A furnace's inner door is a shallow steel case filled with fibre board, and its cold side needs a removable lid that holds the board in. The lid faces a second, sealed door, to which it should pass little heat. The case is 546.2 high inside. From the door's middle it reaches 282 to the latch side and 278.7 to the hinge side. The latch side, top and bottom each have two clearance holes for 3.5 mm tapping screws, 225 to either side of the middle and 8 below the case's rim, with which the lid is level. The hinge side has none, as hinge leaves occupy it. The board stops 10 short of the case's outside all round. The door swings by hand, and the lid gets hot in every firing. Sixty are made a year.

Repeated heat rules out ordinary paint and zinc, so the lid is stainless 304, 1.52 thick, laser cut and folded. It is left bright, because a bright surface radiates far less to the outer door than a dark one.

It is 559.6 x 545.2 and lies in the middle of the case, and so 1.7 off the door's middle, toward the latch. That leaves it 0.5 of play a side. A folded lid easily comes out half a millimetre too large, and one drawn to fill the case, 560.6 x 546.2, would then not go in. The holes are placed from the door's middle, like those in the case. Three edges are folded in by 14: top, bottom and latch side. The folds stiffen the sheet, fit into the gap round the fibre board and give the screws something to bite.

Each fold has two 2.8 pilot holes, 450 apart and 8 below the outer face. Tapping screws cut their own thread there, so no nuts are needed inside the case. On the hinge side the sheet ends flat, 0.5 short of the case, since no screw can be reached there.

CAD program (FreeCAD, mm):

```python
"""Inner back."""

import FreeCAD as App
import Part
from FreeCAD import Vector
import math

SHEET = 1.52
STOUT_SHEET = 1.9
TAB_T = 3.04
WALL = 6.35
TAPPING_PILOT = 2.8
PANEL_FOLD = 14
INNER = (570, 550, 48)
PLUG_GAP = 10  # from the case's outside to the fibre board: room for the case's walls, the folds and the screws
INNER_SCREW_DEEP, INNER_SCREW_SPAN = 40, 450
STILE_T, LATCH_STILE_T = WALL, TAB_T  # thickness of the case's walls on the hinge side (+x) and the latch side (-x)
TRAY_T = STOUT_SHEET
BACK_PLAY = 0.5  # on each side, so that a lid folded slightly too large still goes into the case
RIGHT = Vector(1, 0, 0)
LEFT = Vector(-1, 0, 0)
REAR = Vector(0, 1, 0)
FRONT = Vector(0, -1, 0)
SIDES = (-1, 1)


def tray(w, h, folds, t=SHEET):
    """Folded sheet with its face on z = 0 and folds (lower, right, upper, left) toward -z; inside radius t."""
    r = 2 * t
    low, right, high, left = (r if fold else 0 for fold in folds)
    flat_w, flat_h, x, y = w - left - right, h - low - high, (left - right) / 2, (low - high) / 2
    edges = ((Vector(x, -h / 2, 0), FRONT, flat_w), (Vector(w / 2, y, 0), RIGHT, flat_h),
             (Vector(x, h / 2, 0), REAR, flat_w), (Vector(-w / 2, y, 0), LEFT, flat_h))
    sheet = Part.makeBox(flat_w, flat_h, t, Vector(x - flat_w / 2, y - flat_h / 2, -t))
    outer_mid = -r + r * math.sqrt(0.5)
    inner_mid = -r + t * math.sqrt(0.5)
    bends = []
    for fold, (at, out, long) in zip(folds, edges):
        if fold:
            along = Vector(-out.y, out.x, 0)
            start = at - along * (long / 2)

            def point(u, v):
                return start + out * u + Vector(0, 0, v)

            outer = Part.Arc(point(-r, 0), point(outer_mid, outer_mid), point(0, -r)).toShape()
            leg = Part.makePolygon([point(0, -r), point(0, -fold), point(-t, -fold), point(-t, -r)])
            inner = Part.Arc(point(-t, -r), point(inner_mid, inner_mid), point(-r, -t)).toShape()
            end = Part.makeLine(point(-r, -t), point(-r, 0))
            profile = Part.Face(Part.Wire([outer] + leg.Edges + [inner, end]))
            bends.append(profile.extrude(along * long))
    return sheet.multiFuse(bends).removeSplitter()


INNER_SCREWS = [(way, way.x * INNER[0] / 2 or side * INNER_SCREW_SPAN / 2, way.y * INNER[1] / 2 or side * INNER_SCREW_SPAN / 2)
                for way in (LEFT, REAR, FRONT) for side in SIDES]

back = tray(INNER[0] - STILE_T - LATCH_STILE_T - 2 * BACK_PLAY, INNER[1] - 2 * (TRAY_T + BACK_PLAY), (PANEL_FOLD, 0, PANEL_FOLD, PANEL_FOLD))
back = back.translated(Vector((LATCH_STILE_T - STILE_T) / 2, 0, 0))
holes = [Part.makeCylinder(TAPPING_PILOT / 2, PLUG_GAP, Vector(x, y, INNER_SCREW_DEEP - INNER[2]), way * -1)
         for way, x, y in INNER_SCREWS]

result = back.cut(holes)
Part.show(result)
```
